We need ten retainers a year to hold the outer ring of a bearing in a robot's bending joint. The ring is 55 mm in diameter and lies flush in its housing; take the centre of its face as the datum. The housing has M4 threads at (±25.3, -21.2) and (±29.9, 13.9). A wheel hub of 42 mm diameter turns through the middle, and the wheel's teeth, 63 mm across, begin 3.75 mm above the face. A worm of 14 mm tip radius also turns there, its axis parallel to x at y = 41.1 and 12.75 mm above the face. The bearing pushes outward with up to 1 kN, and the overhung wheel tilts it with up to 135 N m, which its 19 mm deep bore shares. The joint runs greased, later in vacuum.

Height is the tight limit: the turning wheel leaves 3.75 mm. A 3 mm plate keeps 0.75 mm of air, and countersunk screws stay flush beneath the teeth. I choose 7075-T6, laser-cut, then drilled, countersunk and bevelled in a jig.

The 47 mm bore clears the wheel's hub by 2.5 mm all round and still covers the outer 4 mm of the bearing ring. The body is a 62 mm disc with an ear of 5.5 mm radius round each screw, blended by 3.5 mm radii. Even without the bore's help, thrust and tilt together put about 1.8 kN on the worst screw, or 210 MPa in an M4.

The worm comes close too. Its tips would pass a plain upper rim at only 0.04 mm, which tolerances can use up: a laser-cut edge that stands out by 0.1 mm already touches them. So the upper rim has a flat bevel of 1 mm at 45° on the worm's side, parallel to the worm, which opens the gap to 0.7 mm. It runs out at x = ±7.8, where the round rim itself lies far enough back. Each worm must still be turned by hand at assembly, and the rim eased there if it touches.

The model, in CadQuery:

```python
"""Retainer."""

import math
import cadquery as cq

LIP_D = 47
EAR_AT = 33
EAR_ANGLES = (50, -50, 115, -115)
EARS = [(EAR_AT * math.sin(math.radians(a)), -EAR_AT * math.cos(math.radians(a))) for a in EAR_ANGLES]
RETAINER_T = 3
RETAINER_R = 31
RETAINER_EAR = 5.5
WORM_BEVEL = 1  # at 45 degrees
CLEARANCE = {2: 2.4, 3: 3.4, 4: 4.5, 5: 5.5}
SUNK_HEAD = {2: 4.48, 3: 6.72, 4: 8.96, 5: 11.2}  # ISO 10642


def inner_corner(edge):
    """Whether an upright edge is where an ear meets the rim."""
    c = edge.Center()
    return abs(math.hypot(c.x, c.y) - RETAINER_R) < 0.01 and abs(c.y) > 1


bore = LIP_D
thickness = RETAINER_T
d = 4
screws = EARS

outline = (
    cq.Workplane("XY")
    .circle(RETAINER_R)
    .extrude(thickness)
    .pushPoints(screws)
    .circle(RETAINER_EAR)
    .extrude(thickness)
    .edges("|Z")
    .filter(inner_corner)
    .fillet(3.5)
)

ring = (
    outline.faces(">Z")
    .workplane(origin=(0, 0, thickness))
    .hole(bore)
    .pushPoints(screws)
    .cskHole(CLEARANCE[d], SUNK_HEAD[d], 90)
)

# the upper rim is bevelled along the worm, to clear its tips
bevel = (
    cq.Workplane("YZ")
    .polyline([
        (RETAINER_R + WORM_BEVEL, thickness - 2 * WORM_BEVEL),
        (RETAINER_R + WORM_BEVEL, thickness + WORM_BEVEL),
        (RETAINER_R - 2 * WORM_BEVEL, thickness + WORM_BEVEL),
    ])
    .close()
    .extrude(RETAINER_R, both=True)
)

result = ring.cut(bevel)
```
